- Roof of a welded box frame for a heavy transport platform; 30 a year.
- Datum: centre of the frame, x lengthwise, y across.
- Fits between side plates 1,088 mm apart and end plates 4,204 mm apart. Bulkheads meet it from below at x = 0, ±885 and ±1,440.
- These must pass down through it: battery trays 326 × 784 at x = ±190; equipment racks 536 × 440 at x = ±1,162, y = ∓126; a service unit 480 × 240 beside each rack, at y = ±222.
- Fitters also need to reach wheel drives at x = ±1,765 and a sensor at x = ±1,960.
- Six loose hatches lie on top, 950 mm wide in all, with seams at x = 0, ±768, ±1,528 and outer edges at ±2,090. Their M10 locks are at x = ±392, ±1,148, ±1,802 and y = ±372.
- A crane lifts the complete 5.2 t platform by four M24 rings at x = ±1,528, y = ±470. Two may carry it all.

The plate has to be mostly openings and still close the box. I cut it from 10 mm S355 by laser, flat, and weld it in last. The gap it drops into is 4,204 × 1,088 mm, and a plate of exactly that size can't be relied on to go in once the box is welded. So it is 4,200 × 1,084 mm; the weld fills the 2 mm left on each side.

Six openings, all 800 mm wide, are 685, 545 and 435 mm long from the middle outward. The first passes the battery tray with 8 mm to spare at each end of its 784 mm. Strips 180 mm wide stay between the bays, over the bulkheads at 885 and 1,440, and 142 mm stays along each side.

The hatch locks would fall inside the openings. Rounded ears 44 mm wide therefore reach 50 mm in from the edge, each with an M10 thread. They stop at y = 350, just clear of the racks.

The crane rings go through 26 mm holes into M24 nuts welded underneath. If two rings carry everything, each pulls at least 25.5 kN, and the nut bears up against the plate, so its weld isn't what holds the load.

The plate by itself is too weak there. Each ring sits 74 mm in from the side plate, so the strip between the bays bends under 25.5 kN × 74 mm = 1.89 kNm. At 180 × 10 mm that makes about 630 MPa, and S355 yields at 355. So each of the two strips with rings has two flat bars of S355, 35 × 20 mm and 1,080 mm long, welded on edge along its underside, one on either side of the nuts with 60 mm between them. The nuts are welded on first, while a torch still reaches all round them. The bars alone bring the stress down to 231 MPa; as one section with the plate, 18,000 mm³ at the ring's hole, it is 105 MPa. At 35 mm deep they leave room below for the 120 mm bushes and caps of the wheel arms' pivots, which are passed in under these strips.

The model, in FreeCAD:

```python
"""Top plate."""

import FreeCAD as App
import Part
from FreeCAD import Vector

FRAME_X = 2112
FRAME_Y = 556
SIDE_T = 12
PLATE_T = 10
INNER_X = FRAME_X - PLATE_T
INNER_Y = FRAME_Y - SIDE_T
BAYS, BAY_Y = ((25, 710), (890, 1435), (1615, 2050)), 400  # openings under the hatches
HOIST_Y = 470
SEAMS = (0, 768, 1528, 2092)
HANDLE_X = (392, 1148, 1802)
LOCK_Y = 372
WELD_GAP = 2  # on each side, so that the plate drops into the welded box
BAR_L, BAR_T, BAR_H, BAR_GAP = 1080, 20, 35, 60  # a pair stiffens each strip with hoist rings


def corners_of(wide, high):
    return [(sx * wide / 2, sy * high / 2) for sx in (-1, 1) for sy in (-1, 1)]


LOCKS = [(s * x, t * LOCK_Y) for s in (-1, 1) for x in HANDLE_X for t in (-1, 1)]
HOISTS = corners_of(2 * SEAMS[2], 2 * HOIST_Y)


def both_ends(spots):
    return [(s * x, s * y) for s in (1, -1) for x, y in spots]


def holes(d, spots):
    """Round holes through the plate."""
    return [Part.makeCylinder(d / 2, PLATE_T, Vector(x, y, 0)) for x, y in spots]


def rounded_box(wide, high, r, x, y):
    box = Part.makeBox(wide, high, PLATE_T, Vector(x - wide / 2, y - high / 2, 0))
    return box.makeFillet(r, [e for e in box.Edges if abs(e.Length - PLATE_T) < 1e-6])


def slot(between, wide, x, y):
    """Upright slot, with its centre at x, y."""
    r = wide / 2
    low, high = y - between / 2, y + between / 2
    a, b = Vector(x + r, low, 0), Vector(x + r, high, 0)
    c, d = Vector(x - r, high, 0), Vector(x - r, low, 0)
    wire = Part.Wire([
        Part.LineSegment(a, b).toShape(),
        Part.Arc(b, Vector(x, high + r, 0), c).toShape(),
        Part.LineSegment(c, d).toShape(),
        Part.Arc(d, Vector(x, low - r, 0), a).toShape(),
    ])
    return Part.Face(wire).extrude(Vector(0, 0, PLATE_T))


wide, high = 2 * (INNER_X - WELD_GAP), 2 * (INNER_Y - WELD_GAP)
plate = Part.makeBox(wide, high, PLATE_T, Vector(-wide / 2, -high / 2, 0))

bays = []
for low, high in BAYS:
    for x, y in both_ends([((low + high) / 2, 0)]):
        bays.append(rounded_box(high - low, 2 * BAY_Y, 15, x, y))
ears = [slot(2 * (BAY_Y - LOCK_Y), 44, x, y * BAY_Y / LOCK_Y) for x, y in LOCKS]  # ears for the hatch locks
plate = plate.cut([bay.cut(ears) for bay in bays])

plate = plate.cut(
    holes(10, LOCKS)
    + holes(26, HOISTS)  # over the M24 nuts for hoist rings
)

bars = []  # bars under the plate, beside the nuts
for s in (-1, 1):
    for t in (-1, 1):
        x = s * SEAMS[2] + t * (BAR_GAP + BAR_T) / 2
        bars.append(Part.makeBox(BAR_T, BAR_L, BAR_H, Vector(x - BAR_T / 2, -BAR_L / 2, -BAR_H)))

result = plate.fuse(bars).removeSplitter()
Part.show(result)
```
